This is the driving half of a claw coupling that slides back on a sprung stem when teeth meet tip to tip. All distances run back from its tips at rest.

- Mating claw: five 60° vee teeth, 14.5 mm high, between 26 and 38 mm diameter.
- Guide bush, pressed in from the front: 19.05 mm shank, 15 mm long, and a 23 mm collar that bears on the head at 22 mm. Its keyway slides on the stem's greased feather key, which bears at about 6.75 mm radius and takes all the torque from head and bush.
- In the middle, a 15 mm washer and a screw head reach forward to 4.3 mm.
- Spring: 31 mm inside, 37 mm outside, ending at 30.5 mm, pushing forward with 93 to 131 N.
- A fixed sleeve, 30 mm across, ends at 55 mm and is the rear stop. The head must be free to retreat at least 14.5 mm.

Peak torque is 8.6 N m, which also pushes the head back with about 210 N. The claw gets paper dust and damp wiping, and its teeth rub bare. Quantity: 5,000 a year.

Any coating would rub off the flanks, so the head is bare stainless steel 303, which turns well. It is turned from both ends, then an end mill roughs the five notches and a 60° cutter finishes them.

The notches are 14.5 mm deep in a ring 6 mm thick. Their roots stay 7.5 mm ahead of the bush's seat, so a closed ring joins the teeth. At 8.6 N m and 16 mm mean radius the five teeth share 537 N.

The front bore is 26 mm, which lets the 23 mm collar in and clears washer and screw. Behind it, a 19.00 mm bore grips the bush over about 14 mm. This press fit carries the torque: 8.6 N m at 9.5 mm radius is 905 N, which at a friction of 0.1 on 830 mm² needs 11 MPa. An interference of 0.05 mm gives a plain bush about 80 MPa, which leaves ample room for what the keyway takes away.

The spring bears on a step at 30.5 mm. A 30 mm spigot behind the step centres it and ends at 37 mm, so the head can retreat 18 mm before the spigot meets the sleeve.

The spring alone can't hold the head against 210 N. At peak torque the feather key bears on the bush with 1,274 N, and the stem with as much. At a friction of 0.05 they hold 127 N, which leaves 83 N for the spring's 93 N. The margin is thin: with a friction under about 0.046 the head would slip back.

CAD program (CadQuery, mm):

```python
"""Claw head. One notch lies toward +x. z runs back along the axis and the tips lie at z = -130, so add 130 to get the distance from them."""

import math
import cadquery as cq

CLAW_D, CLAW_TIP, CLAW_BACK, CLAW_TEETH = 38, -130, -99.5, 5
NOTCH_ROOT, NOTCH_ANGLE, CLAW_TAPER = -115.5, 60, (0.7, 8)
CLAW_BORE, CLAW_FLOOR, CLAW_SPIGOT = 26, -108, -93
BUSH_D = 19
SLEEVE_D = 30

CLAW_OUTSIDE = [(CLAW_D / 2 - CLAW_TAPER[0], CLAW_TIP), (CLAW_D / 2, CLAW_TIP + CLAW_TAPER[1]), (CLAW_D / 2, CLAW_BACK - 0.5), (CLAW_D / 2 - 0.5, CLAW_BACK),
                (SLEEVE_D / 2, CLAW_BACK), (SLEEVE_D / 2, CLAW_SPIGOT - 0.8), (SLEEVE_D / 2 - 0.8, CLAW_SPIGOT)]

half = (NOTCH_ROOT - CLAW_TIP) * math.tan(math.radians(NOTCH_ANGLE / 2))
part = (
    cq.Workplane("XZ")
    .polyline([*CLAW_OUTSIDE, (BUSH_D / 2, CLAW_SPIGOT), (BUSH_D / 2, CLAW_FLOOR + 0.5), (BUSH_D / 2 + 0.5, CLAW_FLOOR), (CLAW_BORE / 2, CLAW_FLOOR), (CLAW_BORE / 2, CLAW_TIP)])
    .close()
    .revolve(360, (0, 0, 0), (0, 1, 0))
)

notch = cq.Workplane("YZ").polyline([(0, NOTCH_ROOT), (-half, CLAW_TIP), (half, CLAW_TIP)]).close().extrude(CLAW_D)
for i in range(CLAW_TEETH):
    part = part.cut(notch.rotate((0, 0, 0), (0, 0, 1), i * 360 / CLAW_TEETH))

result = part
```
